- Job: to guide the upper end of a valve's moving stem without rubbing, and help to push the valve shut. A second spring, 20.7 mm below, guides the other end.
- Datum: the underside of the clamped rim, z = 0, z up.
- Rim: held in a 17 mm recess, between two faces that are open inside 15.8 mm diameter. The gap between the faces is 0.3 mm.
- Hub: sits on a 2.96 mm pin, between a 3.8 mm shoulder below and a 6 mm face above.
- Motion: the hub stands 0.18 mm above the rim with the valve shut and 0.56 mm with it open, many times a day.
- Free room for flexing: 0.7 mm above and below the rim.
- Sideways, the magnet's armature has only 0.25 mm to its sleeve and must not touch.
- Dry, clean nitrogen at up to 6.9 bar. 1,500 a year.

A flat disc with spiral arms is soft along the axis and stiff across it, which is what a 0.25 mm side gap needs. A sliding bush would rub and shed particles.

The material is 301 spring strip, 0.3 mm thick to fill the clamp. It is laser-cut, so the spiral needs no die and can be corrected once the rate has been measured.

Three slots, 0.5 mm wide, leave three arms between them. Each slot follows two arcs of 130°, which makes the arms long for the 0.56 mm of travel. The slots stay between about 6.3 and 15 mm diameter, so the 6 mm face clamps solid hub and the rim's clamp, from 15.8 mm out, holds solid metal.

The outside is 16.9 mm and the hole 3.06 mm, each with 0.05 mm of play a side for assembly. That play must not stay as an offset: 0.1 mm here and 0.08 mm the other way at the lower spring would put the armature, 20 mm further up, about 0.28 mm off centre, and it would touch. So a thin tube in the sleeve centres the armature until both springs are clamped. Rate and fatigue life are to be tested.

The part in FreeCAD (millimetres):

```python
"""Guide spring."""

import FreeCAD as App
import Part
from FreeCAD import Vector

SLIP = 0.04
SPRING_T = 0.3
SPRING_PLAY = 0.1
SPIRAL_W = 0.5
GUIDE_SPIRAL = ((3.3, 0.8), (4.4, 6.5), 130)
PIN_D = 3
PLUG_D = 17

Z = Vector(0, 0, 1)


def arc_edge(a, b, c):
    return Part.Arc(a, b, c).toShape()


def spiral_slot(start, radii, angle):
    half = SPIRAL_W / 2
    point = Vector(start[0], start[1], 0)
    heading = Vector(0, 1, 0)
    out = Vector(1, 0, 0)  # from the arc's centre to the point
    start_cap = arc_edge(point - out * half, point - heading * half, point + out * half)
    outer, inner = [], []
    for radius in radii:
        centre = point - out * radius
        mid = App.Rotation(Z, angle / 2).multVec(out)
        end = App.Rotation(Z, angle).multVec(out)
        r = radius + half
        outer = outer + [arc_edge(centre + out * r, centre + mid * r, centre + end * r)]
        r = radius - half
        inner = [arc_edge(centre + end * r, centre + mid * r, centre + out * r)] + inner
        point, out = centre + end * radius, end
        heading = App.Rotation(Z, angle).multVec(heading)
    end_cap = arc_edge(point + out * half, point + heading * half, point - out * half)
    profile = Part.Face(Part.Wire([start_cap] + outer + [end_cap] + inner))
    return profile.extrude(Vector(0, 0, SPRING_T))


def spiral_spring(seat, pilot, start, radii, angle):
    spring = Part.makeCylinder((seat - SPRING_PLAY) / 2, SPRING_T)
    slot = spiral_slot(start, radii, angle)
    for turn in (0, 120, 240):
        spring = spring.cut(slot.rotated(Vector(0, 0, 0), Z, turn))
    return spring.cut(Part.makeCylinder((pilot + SPRING_PLAY) / 2, SPRING_T))


result = spiral_spring(PLUG_D, PIN_D - SLIP, *GUIDE_SPIRAL)
Part.show(result)
```
